In a robot's shoulder joint a servo motor drives a strain wave reducer directly, and this piece joins the two inside the arm. Datum: the reducer's flange face.

- Reducer: flange 138 mm, twelve M6 screws on 125 mm, a 100 mm lid standing 2 mm proud, greased inside.
- Arm: a bulkhead with a 112 mm bore, into which the same twelve screws run.
- Motor: 80 mm frame, 70 mm pilot 3 mm high, four M6 on 90 mm, 3.25 kg, with an oil seal on its shaft. Its 35 mm shaft must reach 23 to 25 mm past the datum.
- Cable guide: two M5 posts on a 94 mm circle, on the motor's side.

The reducer's coupling accepts 0.045 mm between the axes. Peak torque is 433 N m at the output and 5.6 N m at the motor. Grease must not reach the motor or the arm, and the arm is earthed from the motor through this piece. 200 a year.

Concentricity settles the form: a turned ring that centres both units, with both bores cut in one chucking. Each bore is 0.02 mm over its pilot, so the axes lie at most 0.02 mm apart, under half of what the coupling takes.

The flange is 138 mm across and 8 mm thick. A 3 mm spigot of 111.9 mm drops into the arm's bore. Together they are 11 mm long, which puts the shaft's end 24 mm past the datum. The twelve screws pass through and clamp reducer and ring to the bulkhead, each holding 433 / (12 × 0.0625) = 580 N by friction.

The reducer's face has an O-ring groove 1.5 mm deep for 2 mm cord, and the motor's face one 1.15 mm deep for 1.5 mm cord, so the cords are squeezed by 25% and 23%. The motor and post threads run right through, into the greased gap behind the reducer's lid and outside the motor's O-ring, so the screws and posts are set in a thread locker that also seals. The 6061-T6 is passivated, not anodised, so that it conducts.

The model, in CadQuery:

```python
"""J2 adapter."""

import cadquery as cq

# the 80 face of the servo frame
M80_PILOT = 70
M80_PCD = 90
M80_SCREW = 6
# strain wave unit
UNIT2_OD = 138
UNIT2_PCD = 125
UNIT2_N = 12
UNIT2_SCREW = 6
UNIT2_LID = (100, 2)
CLEARANCE = {3: 3.4, 4: 4.5, 5: 5.5, 6: 6.6, 8: 9, 10: 11}
LEAD = 0.5  # lead-in on bores and spigots
CLOSE = 0.02  # on each pilot between a motor and a cup unit: 0.02 off centre in all, where the unit's Oldham coupling takes 0.045
WAY_PLAY = 0.1  # off the spigot's diameter, in the arm's bore
SMALL_CORD = 1.5
ADAPTER2_T = 8
J2_WAY = 112
GUIDE_PCD = 94
GUIDE_POST = (5, 8, 70, 8)

PILOT = 3
O_RING2 = (104, 2, 3, 1.5)  # bore and cord, width and depth of the groove
MOTOR_RING2 = (M80_PILOT + 3, SMALL_CORD, 2, 1.15)  # keep the grease in at the motor's flange

unit_bore, _, unit_wide, unit_deep = O_RING2
motor_bore, _, motor_wide, motor_deep = MOTOR_RING2

# flange and spigot
plate = (
    cq.Workplane("XY")
    .circle(UNIT2_OD / 2)
    .extrude(-ADAPTER2_T)
    .edges("%CIRCLE")
    .chamfer(LEAD)
    .faces("<Z")
    .workplane()
    .circle((J2_WAY - WAY_PLAY) / 2)
    .extrude(PILOT)
    .faces("<Z")
    .edges()
    .chamfer(LEAD)
)

# bores for the motor's pilot and the unit's lid
plate = (
    plate.faces(">Z")
    .workplane()
    .cboreHole(M80_PILOT + CLOSE, UNIT2_LID[0] + CLOSE, UNIT2_LID[1] + 0.2)
    .edges(cq.selectors.RadiusNthSelector(0))
    .chamfer(LEAD)
    .faces(">Z")
    .edges(cq.selectors.RadiusNthSelector(0))
    .chamfer(LEAD)
)

# screw holes: unit, motor, guide
plate = (
    plate.faces(">Z")
    .workplane()
    .polarArray(UNIT2_PCD / 2, 0, 360, UNIT2_N)
    .hole(CLEARANCE[UNIT2_SCREW])
    .faces(">Z")
    .workplane()
    .polarArray(M80_PCD / 2, 45, 360, 4)
    .hole(M80_SCREW)
    .faces(">Z")
    .workplane()
    .polarArray(GUIDE_PCD / 2, 0, 360, 2)
    .hole(GUIDE_POST[0])
)

# O-ring grooves
result = (
    plate.faces(">Z")
    .workplane()
    .circle(unit_bore / 2 + unit_wide)
    .circle(unit_bore / 2)
    .cutBlind(-unit_deep)
    .faces("<Z")
    .workplane()
    .circle(motor_bore / 2 + motor_wide)
    .circle(motor_bore / 2)
    .cutBlind(-motor_deep)
)
```
